- Floor and walls of the housing ahead of a driverless carrier's front wall. It holds scanners, computer and a folding camera mast.
- Datum: the front wall's face, the centreline, the ground.
- Front wall: M6 threads at heights 92 and 156, at 0, ±270 and ±515 mm. At ±515, 50 x 50 x 5 steel angles stand in the corners and carry the side walls. Cables come through openings of 160 x 64 at ±135, height 126.
- Two scanners: 201 ahead, ±310 across, beam at height 124. Each must see 70 degrees to either side, with nothing before it.
- A camera looks ahead at height 90.5 on the centreline.
- The mast folds toward one side, above height 145, from 75 on the other side of the centreline outward, and from 150 ahead of the front wall onward. Its two stays are held by M4 screws through the front wall at ±42, height 160.
- The housing's front also takes two flashers at ±495 and a sounder at 150, on the side away from the folded mast, all at height 90. The side toward which the mast folds takes a charging socket at height 165 and a battery isolator at 105, both 85 ahead. All need 22 mm panel holes.
- Lid: underside at height 203.
- Load: 23 kg in all, plus knocks.
- Room: 260 ahead, 1,110 wide, 50 clear of the ground.

Ten a year suits a folded box: 2 mm DC01, laser-cut with all its openings, bent up on four sides, welded at the corners and coated white. Steel lets the two corner angles be welded straight to the walls, so no bend has to carry the box.

It reaches 248 mm ahead and is 1,100 mm wide. With its weight 125 mm out, 23 kg makes 28 N m. Over the 64 mm between the screw rows that is 440 N. The side walls bring it to the corners, so the two upper screws in the angles take 220 N each, which is little for an M6.

The scanner slots are 300 x 14 mm. From an axis 47 mm behind the outer face, they open 72 degrees to each side.

Front and side walls drop to a height of 145 where the mast folds. Elsewhere the sides stop at 194 and leave a slit under the lid, except for an 18 mm ear at one front corner. The cable openings are 8 mm larger than the wall's, so no cable rubs on the thin edge.

The part in CadQuery (millimetres):

```python
"""Nose tray. Floor and four walls of the white housing; the side walls stop short of the lid, which leaves the slit.
The origin is the carrier's middle, on the ground. Ahead is -x, the front wall's face is at x = -475, and the mast folds toward +y."""

import math

import cadquery as cq

X, Y, Z = cq.Vector(1, 0, 0), cq.Vector(0, 1, 0), cq.Vector(0, 0, 1)
SIDES = (-1, 1)
CLEARANCE = {3: 3.4, 4: 4.5, 5: 5.5, 6: 6.6, 8: 9}
LENGTH, WIDTH = 950, 1100
WALL_Z1 = 194
END_X, SIDE_Y = LENGTH / 2, WIDTH / 2
PANEL_HOLE = {22: 22.3, 16: 16.2}  # IEC 60947-5-1
DUCT_Y, DUCT_Z, DUCT = 135, 126, (160, 64)  # cable ways into the nose
NOSE_L, NOSE_Z, SHEET, BEND_R = 250, 64, 2, 2
BEND = SHEET + BEND_R
SEAM = 0.4  # the gap at the tray's corners before they are welded
NOSE_X = -END_X - NOSE_L
TRAY_X, TRAY_Z = NOSE_X + SHEET, NOSE_Z + SHEET
LID_Z = 203
SLIT_EAR = 18
STEP_X = -625
STEP_Y = -75
SHELF_Z = 145
TRAY_BACK_Z, TRAY_SCREW_Y, TRAY_SCREW_Z = 172, (-270, 0, 270), (92, 156)
ANGLE_SCREW_Y = 515
PILLARS = [(-700, -528), (-700, -100), (-598, 532), *((-497, y) for y in (-532, -300, 20, 300, 532))]
SHELF_PILLARS = [(-705, -55), (-705, 140), (-640, 250), (-640, 530), (-708, 470)]  # outside the scanner's field
SCAN_SLOT = (300, 14)  # open: a safety scanner may have no pane before it, so a hood shuts the nose behind it
SIGNALS = {"Flasher": [(-495, 90), (495, 90)], "Sounder": [(-150, 90)]}  # in the front face
CHARGE_SOCKET, ISOLATOR_AT = (-560, 165), (-560, 105)
CAMERA_X, CAMERA_BLOCK, CAMERA_SCREW, CAMERA_SIZE = -680, (40, 30, 10), 12, 29
BRACKET_T = 10
BRACKET_SCREW_Y = (-58, 66)
STAY_Y, STAY_Z = 42, 160
NOSE_UNITS = {
    "Computer": ((140, 160, 50), (-590, -440), [("scanner 1", "search camera", "CAN", "12 V", "safety"), ("scanner 2", "marker camera", "radio")]),
    "Safety controller": ((90, 150, 50), (-565, 130), [("scanner 1", "IO board"), ("computer", "scanner 3"), ("flasher 1", "scanner 2", "sounder", "pallet"), ("front stop", "flasher 2"),
                                                     ("24 V", "rear stop"), ("relays", "drivers"), ("contactor 1", "contactor 2")]),
    "Converter 24 V": ((110, 60, 30), (-560, 265), [("IO board", "safety", "loop", "remote", "48 V")]),
    "Converter 12 V": ((80, 50, 25), (-555, 350), [("computer", "48 V")]),
    "Radio": ((80, 50, 25), (-560, -310), [("computer", "aerial")]),
}
SCANNER = (80, 80, 36)
SCAN_PLANE = 22
NOSE_SCANNER = (-676, 310)
SCAN_Z = TRAY_Z + SCANNER[2] + SCAN_PLANE
BOARD_AT = (-570, -200)
BOARD_SCREW = (45, 55)


def four(middle, x, y):
    return [(middle[0] + i * x, middle[1] + j * y) for i in SIDES for j in SIDES]


def base_screws(case, middle):
    return four(middle, case[0] / 2 - 5, case[1] / 2 - 5)


def drill(plane, d, points):
    """Pins through one sheet, to be cut from it."""
    return plane.pushPoints(points).circle(d / 2).extrude(SHEET)


def flange(corner, inward, bent, outline):
    """A flange at 90 degrees. corner lies on the outer mould line; the bend runs over bent, and outline is (along the bend, up the leg)."""
    side = cq.Plane(origin=corner, xDir=Z.cross(inward), normal=inward)
    start = side.toWorldCoords((bent[0], BEND, BEND))
    c = math.sqrt(0.5)
    bend = (
        cq.Workplane(cq.Plane(origin=start, xDir=Z * -1, normal=side.xDir))
        .moveTo(BEND_R, 0)
        .lineTo(BEND, 0)
        .threePointArc((BEND * c, BEND * c), (0, BEND))
        .lineTo(0, BEND_R)
        .threePointArc((BEND_R * c, BEND_R * c), (BEND_R, 0))
        .close()
        .extrude(bent[1] - bent[0])
    )
    face = cq.Workplane(side).polyline([(bent[0], BEND), (bent[1], BEND), *outline]).close().extrude(SHEET)
    return bend.union(face)


TRAY_SCREWS = [(y, z) for y in TRAY_SCREW_Y for z in TRAY_SCREW_Z]
ANGLE_SCREWS = [(s * ANGLE_SCREW_Y, z) for s in SIDES for z in TRAY_SCREW_Z]
STAY_SCREWS = [(s * STAY_Y, STAY_Z) for s in SIDES]
CAMERA_SCREWS = [(CAMERA_X + s * CAMERA_SCREW, 0) for s in SIDES]
BRACKET_FEET = [(STEP_X + BRACKET_T / 2, y) for y in BRACKET_SCREW_Y]
BOARD_FEET = four(BOARD_AT, *BOARD_SCREW)
CAMERA_AXIS_Z = TRAY_Z + CAMERA_BLOCK[2] + CAMERA_SIZE / 2
UNIT_FEET = [p for case, middle, _ in NOSE_UNITS.values() for p in base_screws(case, middle)]
SCANNER_FEET = [p for s in SIDES for p in base_screws(SCANNER, (NOSE_SCANNER[0], s * NOSE_SCANNER[1]))]

# The four corners are welded shut before coating; their seams and reliefs are drawn open
edge, wall = SIDE_Y - BEND, SIDE_Y - SHEET - SEAM
x0, x1, ear = TRAY_X + BEND, -END_X - BEND, BEND + 1.5
top, shelf, slit, rear = LID_Z - 0.5 - NOSE_Z, SHELF_Z - NOSE_Z, WALL_Z1 - NOSE_Z, TRAY_BACK_Z - NOSE_Z

# Sketch planes on the sheets, each with the sheet on its positive side
floor_plane = cq.Workplane("XY", origin=(0, 0, NOSE_Z))
front_plane = cq.Workplane("YZ", origin=(TRAY_X, 0, 0))
back_plane = cq.Workplane("YZ", origin=(-END_X - SHEET, 0, 0))
side_plane = cq.Workplane("XZ", origin=(0, SIDE_Y, 0))

tray = (
    floor_plane.center((x0 + x1) / 2, 0).rect(x1 - x0, 2 * edge).extrude(SHEET)
    .union(flange((TRAY_X, 0, NOSE_Z), X, (-edge, edge), [(wall, ear), (wall, shelf), (STEP_Y, shelf), (STEP_Y, top - BEND_R), (-wall, top - BEND_R), (-wall, ear)]))
    .union(flange((-END_X, 0, NOSE_Z), X * -1, (-edge, edge), [(wall, ear), (wall, rear), (-wall, rear), (-wall, ear)]))
    .union(flange((0, -SIDE_Y, NOSE_Z), Y, (-x1, -x0), [(-TRAY_X, ear), (-TRAY_X, top - BEND_R), (-TRAY_X - BEND_R, top), (-TRAY_X - SLIT_EAR, top), (-TRAY_X - SLIT_EAR, slit), (END_X, slit), (END_X, ear)]))
    .union(flange((0, SIDE_Y, NOSE_Z), Y * -1, (x0, x1), [(-END_X, ear), (-END_X, slit), (STEP_X, slit), (STEP_X, shelf), (TRAY_X, shelf), (TRAY_X, ear)]))
)

# scanner slots, camera, charging socket, isolator, flashers and sounder
scan_slots = front_plane.pushPoints([(s * NOSE_SCANNER[1], SCAN_Z) for s in SIDES]).rect(*SCAN_SLOT).extrude(SHEET).edges("|X").fillet(5)
tray = (
    tray.cut(scan_slots)
    .cut(drill(front_plane, PANEL_HOLE[22], [(0, CAMERA_AXIS_Z), *SIGNALS["Flasher"], *SIGNALS["Sounder"]]))
    .cut(drill(side_plane, PANEL_HOLE[22], [CHARGE_SOCKET, ISOLATOR_AT]))
)

# back: cable ways, cut wider than the wall's so that no cable meets the thin edge
ducts = back_plane.pushPoints([(s * DUCT_Y, DUCT_Z) for s in SIDES]).rect(DUCT[0] + 8, DUCT[1] + 8).extrude(SHEET).edges("|X").fillet(16)
tray = (
    tray.cut(ducts)
    .cut(drill(back_plane, CLEARANCE[6], TRAY_SCREWS + ANGLE_SCREWS))
    .cut(drill(back_plane, CLEARANCE[4], STAY_SCREWS))
    .cut(drill(floor_plane, CLEARANCE[4], UNIT_FEET + SCANNER_FEET + PILLARS + SHELF_PILLARS + BRACKET_FEET + CAMERA_SCREWS))
    .cut(drill(floor_plane, CLEARANCE[3], BOARD_FEET))
)

result = tray
```
